- This part is the pelvis of a 1.9 kg walking robot. It joins spine, shoulders and hips.
- Datum: on its underside, below the middle of the spine's bolt pattern, x to the side, y forward.
- Every neighbour bolts on with an 8 mm bore and four M3 holes on a 14 mm circle. On top: spine at x = 0, shoulders at x = ±35 mm. Below: hips at x = ±35 mm. All are at y = 0.
- The spine's front face is at y = 30 mm. Its screws, with 5.6 mm heads, go in from below.
- A circuit board hangs behind, at y = -21.5 mm.
- Users bolt their own parts to the front, on the same pattern.
- Either hip can put up to 2.2 N m into its mounting about the x axis, and 1.55 N m about the y axis; a shoulder up to 2.2 N m, about the y axis. The hip's pitch servo stalls at 1.47 N m, 95.5 mm below the mounting and 181 mm above the sole.
- Indoor use; 2,000 a year.

Two levels of bolt patterns with a front face between them make a channel, open to the back so that fingers and spanners reach the nuts. I bend it from 2 mm 5052-H32. At 2,000 a year it is laser cut, not stamped, and the flanges are formed over a mandrel because the channel is deeper than it is high.

The web lies flush with the spine's front at y = 30 mm and carries three patterns. Each needs 17.2 mm of flat, and the bends take 4 mm at each edge, so 29 mm of height leaves just under 2 mm beside the holes. They are drilled after bending.

The flanges end at y = -12 mm, 9.5 mm short of the board. A 20 mm window in the lower one passes the spine's screws and driver, whose heads span 19.6 mm.

A push at the sole that stalls the hip's pitch servo bends that hip's half of the flange, with 1.47 x 276 / 181 = 2.2 N m. At the front screw about 35 mm of width is left: 2,200 / (34.7 x 4 / 6) = 95 MPa, about half of yield. A shoulder twists the upper flange: 3 x 2,200 / (40 x 4) = 41 MPa of shear.

The model, in CadQuery:

```python
"""Waist channel. The origin lies on the underside, below the middle pattern of the flanges."""

from math import cos, radians, sin
import cadquery as cq

T = 2
BEND_R = 2  # one thickness, so that 5052-H32 bends without cracks
BEND_OUT = BEND_R + T
CORNER_R = 2
BORE = 8
BOLT_CIRCLE = 14
M3_HOLE = 3.2
SHORT_U = 30
WAIST_L = 90
WAIST_H = 29
WAIST_D = 42
WAIST_WEB = SHORT_U  # from the flanges' patterns to the web's outer face
WAIST_PITCH = 35
WAIST_WINDOW = 20  # lets a driver reach the spine's screws


def ring(x, y, d=M3_HOLE, start=0):
    return [(x + BOLT_CIRCLE / 2 * cos(radians(a)), y + BOLT_CIRCLE / 2 * sin(radians(a)), d) for a in range(start, start + 360, 90)]


def pattern(x, y, start=0, bore=BORE):
    return [(x, y, bore), *ring(x, y, start=start)]


WEB_HOLES = [hole for k in (-1, 0, 1) for hole in pattern(k * WAIST_PITCH, WAIST_H / 2)]
TOP_FLANGE_HOLES = [hole for k in (-1, 0, 1) for hole in pattern(k * WAIST_PITCH, 0)]
BOTTOM_FLANGE_HOLES = pattern(-WAIST_PITCH, 0) + pattern(WAIST_PITCH, 0) + [(0, 0, WAIST_WINDOW)]


def holes(spots, plane="XY", offset=0):
    sketch = cq.Workplane(plane).workplane(offset=offset)
    for x, y, d in spots:
        sketch = sketch.moveTo(x, y).circle(d / 2)
    return sketch


inside = (
    cq.Workplane("XY", origin=(0, WAIST_WEB - WAIST_D, T))
    .box(WAIST_L, WAIST_D - T, WAIST_H - 2 * T, centered=(True, False, False))
    .edges("|X and >Y")
    .fillet(BEND_R)
)

waist = (
    cq.Workplane("XY", origin=(0, WAIST_WEB - WAIST_D, 0))
    .box(WAIST_L, WAIST_D, WAIST_H, centered=(True, False, False))
    .edges("|X and >Y")
    .fillet(BEND_OUT)
    .cut(inside)
    .edges("|Z and <Y")
    .fillet(CORNER_R)
    .cut(holes(WEB_HOLES, "XZ", -WAIST_WEB).extrude(T))
    .cut(holes(BOTTOM_FLANGE_HOLES).extrude(T))
    .cut(holes(TOP_FLANGE_HOLES, "XY", WAIST_H).extrude(-T))
)

result = waist
```
